Crane rails in a work cell end in mid-air. Their sawn ends are sharp and open into the running track, so each needs a cover.

- The rail is an aluminium extrusion, 100 mm wide and 200 mm high.
- Two M6 threads, 18 mm deep, are cut in its end: 40 mm each side of the middle and 84 mm above the underside.
- The cover must close the whole end and stay within the rail's outline as far as possible.
- It carries no working load, because separate buffers stop the trolleys. It must survive knocks during installation.
- Fitters take it off to put a trolley in.
- Six rail ends per crane, 240 covers a year.

Nothing here asks for depth, so a flat plate beats a folded or moulded cover: there is no tool to pay for, and it comes off with two screws.

The plate is 100 × 200 mm, the same as the rail. Its corners have a 3 mm radius, so they follow the rail's bevelled corners closely. The two threads sit near mid-height, and the top edge is 116 mm away from them. I use 4 mm mild steel, which stays flat over that distance without a folded rim and takes a knock from a ladder or a tool.

With 6.6 mm holes, the cap can be lined up with the rail before the screws are tightened. A 20 mm screw then reaches 16 mm into the 18 mm thread. The plate is laser cut, deburred and painted.

The model, in CadQuery:

```python
"""Rail cap."""

import cadquery as cq

SIDES = (-1, 1)
CLEAR = {4: 4.5, 5: 5.5, 6: 6.6, 8: 9, 10: 11, 12: 13, 16: 17}  # clearance holes
RAIL_W = 100
RAIL_H = 200
RAIL_PORT = (40, 84)
END_CAP_T = 4


result = (
    cq.Workplane("XY")
    .box(RAIL_W, RAIL_H, END_CAP_T, centered=(True, False, False))
    .edges("|Z")
    .fillet(3)
    .cut(
        cq.Workplane("XY")
        .pushPoints([(s * RAIL_PORT[0], RAIL_PORT[1]) for s in SIDES])
        .circle(CLEAR[6] / 2)
        .extrude(END_CAP_T)
    )
)
```
